- Clamps a servo motor through a gear plate from the far side, and lets it be drawn along to tension a belt.
- Datum: motor axis on the gear plate's front face. x is the way of tensioning, with 3 mm of travel each way.
- Four M8 motor screws arrive on a 115 circle at 45° and reach 10 past the face.
- One M4 jack screw comes along x from the + side, 4 above the face. Its lug begins at x 41.5.
- A ring and its screw head, sweeping 50 mm, turn round the motor shaft in the middle.
- Hexagon posts, 7 across flats, stand at x 46.5, y ±23.
- Room: 11 above the face, y ±53, x to 54.
- The belt pulls back with 605 N.
- Dry, inside a closed box; 300 a year.

With little height to spare, the threads decide the material. In 8 mm of S235 an M8 screw has a full diameter of thread, and 3 mm stays free above the plate. The outline is flat, so it is laser cut, then drilled and tapped, and zinc plated.

The plate is 98 x 100 mm, enough to surround the four M8 holes at ±40.7 mm. At full width it would run into the two posts, so both sides are notched to a 76 mm waist over a height of 62 mm. With the motor drawn fully outward, about 1.5 mm is left to the posts. Notching both sides lets the blank go in either way before tapping.

The jack screw's M4 thread enters the edge of the waist at half thickness and runs 11 mm to the central hole. At 605 N the screw's core sees about 78 MPa. The 54 mm hole clears the turning ring and its screw head by 2 mm.

The model, in build123d:

```python
"""Motor plate. The nut for the motor's four screws, and for the jack screw that draws the motor along its slots. Its notches clear the posts."""

from math import sqrt
from build123d import *

RIGHT = Rot(0, 90, 0)
SIDES = (-1, 1)
HANGING = (Align.CENTER, Align.CENTER, Align.MAX)
MOTOR_CIRCLE = 115
MOTOR_HOLES = [(a * MOTOR_CIRCLE / sqrt(8), b * MOTOR_CIRCLE / sqrt(8)) for a in SIDES for b in SIDES]
MOTOR_WINDOW = 54
NUT_PLATE, NUT_PLATE_T, NUT_PLATE_NOTCH, NUT_PLATE_R = (98, 100), 8, (76, 62), 4


def spots(facing, points):
    """Places for holes and screws on a face that looks the given way."""
    return Locations(*[Pos(*point) * facing for point in points])


def drilled(d, depth):
    Cylinder(d / 2, depth, align=HANGING, mode=Mode.SUBTRACT)


def mirrored(half):
    """A closed outline from its right half."""
    return half + [(-u, v) for u, v in reversed(half)]


def outline(points, radius=0):
    with BuildSketch() as shape:
        with BuildLine():
            Polyline(points, close=True)
        make_face()
        if radius:
            fillet(shape.vertices(), radius)
    return shape.sketch


def motor_plate_corners():
    (long, high), (waist, notch) = NUT_PLATE, NUT_PLATE_NOTCH
    quarter = [(long / 2, high / 2), (long / 2, notch / 2), (waist / 2, notch / 2)]
    return mirrored(quarter + [(x, -y) for x, y in reversed(quarter)])


with BuildPart() as plate:
    extrude(outline(motor_plate_corners(), NUT_PLATE_R), NUT_PLATE_T, dir=(0, 0, 1))
    Hole(MOTOR_WINDOW / 2)
    with Locations(*MOTOR_HOLES):
        Hole(8 / 2)
    with spots(RIGHT, [(NUT_PLATE_NOTCH[0] / 2, 0, NUT_PLATE_T / 2)]):
        drilled(4, NUT_PLATE_NOTCH[0] / 2)

result = plate.part
```
